Lead engineer's note on the legs of a roller table for wooden boards. Heights are from the floor; the upright datum plane is the outer face of the table's long side.

- That side is a slotted profile from 675 to 825 mm high. M8 slot nuts can sit at 700 and 800 mm, 45 mm to either side of the leg's middle.
- A cross tube joins two legs. It is 160 mm wide along the table, 100 mm high and centred at 395 mm, and it ends 11 mm inside the datum plane.
- A separate foot stands on the floor with its upright against the datum plane from inside. It is 140 mm wide, reaches 106 mm inward and has M8 threads at 45 and 80 mm, again 45 mm to either side. Its base is 8 mm thick.

Each leg carries about 1,100 N and must adjust by 6 mm up or down for uneven floors. We need 240 a year.

I use a channel of 4 mm S235, laser-cut, bent twice and painted after welding. Its web lies against the outside of the datum plane and its flanges point inward.

The cross tube goes between the flanges and is welded there. At 168 mm over the flanges the channel would be 160 mm inside, which leaves the tube no play, and a tube of this size can come 1.3 mm too wide. So the channel is 170 mm over the flanges. That is 162 mm inside, and the weld easily bridges the 1 mm on either side. The flanges are 110 mm deep up to the top of that tube, at 445 mm. Above it they curve in to 55 mm, since the joint needs the depth and the upper leg doesn't.

The channel ends at 675 mm, under the profile. The web alone runs on to 820 mm as a tab 142 mm wide, with four 9 mm holes for the slot nuts.

At the foot, four upright slots give the screws 12 mm of run, which is 6 mm each way. The leg starts 20 mm above the floor, so at its lowest it still clears the floor by 14 mm.

The model, in FreeCAD:

```python
"""Table leg. z = 0 is the floor. x = 0 is the web's outer face, 4 mm outside the datum plane, and x runs inward."""

import math

import FreeCAD as App
import Part
from FreeCAD import Vector

TABLE_TOP = 825
TABLE_PROFILE, TABLE_SLOTS = (50, 150), ((0,), (-50, 50))
TABLE_LOW, TABLE_MID = TABLE_TOP - TABLE_PROFILE[1], TABLE_TOP - TABLE_PROFILE[1] / 2
TABLE_LEG_W = 170  # leaves the stretcher 2 mm of play between the flanges
TABLE_LEG_D = 110
TABLE_LEG_T = 4
TABLE_LEG_SCREW = 45
TABLE_FOOT_SCREWS = (45, 80)
STRETCHER = (160, 100)
STRETCHER_Z = 395
CLEAR = {4: 4.5, 5: 5.5, 6: 6.6, 8: 9, 10: 11, 12: 13.5, 14: 15.5, 16: 17.5}  # ISO 273 medium
BEND = 1.5  # inside radius of every bend, in sheet thicknesses
EX, EY = Vector(1, 0, 0), Vector(0, 1, 0)
BOTH = (-1, 1)


def block(x0, x1, y0, y1, z0, z1):
    return Part.makeBox(x1 - x0, y1 - y0, z1 - z0, Vector(x0, y0, z0))


def boss(d, length, points, way):
    """A cylinder from each point along the way."""
    return [Part.makeCylinder(d / 2, length, Vector(*p), way) for p in points]


def long_holes(d, run, points, depth):
    """A screw moves in each of them by the run."""
    r, h = d / 2, run / 2
    slots = []
    for y, z in points:
        p1, p2 = Vector(0, y - r, z - h), Vector(0, y + r, z - h)
        p3, p4 = Vector(0, y + r, z + h), Vector(0, y - r, z + h)
        wire = Part.Wire([
            Part.Arc(p1, Vector(0, y, z - h - r), p2).toShape(),
            Part.LineSegment(p2, p3).toShape(),
            Part.Arc(p3, Vector(0, y, z + h + r), p4).toShape(),
            Part.LineSegment(p4, p1).toShape(),
        ])
        slots.append(Part.Face(wire).extrude(EX * depth))
    return slots


def rounded(x0, x1, y, z0, z1, radius):
    """A block with its two upright edges at x0 rounded."""
    box = block(x0, x1, -y, y, z0, z1)
    edges = [e for e in box.Edges if e.BoundBox.ZLength > 1 and abs(e.CenterOfMass.x - x0) < 0.01]
    return box.makeFillet(radius, edges)


half, waist, top = TABLE_LEG_W / 2, STRETCHER_Z + STRETCHER[1] / 2, TABLE_LOW
tab = half - (BEND + 1) * TABLE_LEG_T - 4

leg = rounded(0, TABLE_LEG_D, half, 20, top, (BEND + 1) * TABLE_LEG_T)
leg = leg.cut(rounded(TABLE_LEG_T, TABLE_LEG_D + 10, half - TABLE_LEG_T, 10, top + 10, BEND * TABLE_LEG_T))
leg = leg.fuse(block(0, TABLE_LEG_T, -tab, tab, top, TABLE_TOP - 5)).removeSplitter()

start, end = Vector(TABLE_LEG_D, -half, waist), Vector(55, -half, top - 60)
chord = end - start
sagitta = 300 - math.sqrt(300**2 - (chord.Length / 2) ** 2)
middle = (start + end) * 0.5 + chord.cross(EY).normalize() * sagitta
arc = Part.Arc(start, middle, end).toShape()
lines = Part.makePolygon([end, Vector(55, -half, top), Vector(TABLE_LEG_D, -half, top), start])
leg = leg.cut(Part.Face(Part.Wire([arc] + lines.Edges)).extrude(EY * TABLE_LEG_W))

screws = [(0, s * TABLE_LEG_SCREW, TABLE_MID + z) for s in BOTH for z in TABLE_SLOTS[1]]
leg = leg.cut(boss(CLEAR[8], TABLE_LEG_T, screws, EX))
foot_screws = [(s * TABLE_LEG_SCREW, z) for s in BOTH for z in TABLE_FOOT_SCREWS]
leg = leg.cut(long_holes(CLEAR[8], 12, foot_screws, TABLE_LEG_T))  # they level the table

result = leg.removeSplitter()
Part.show(result)
```
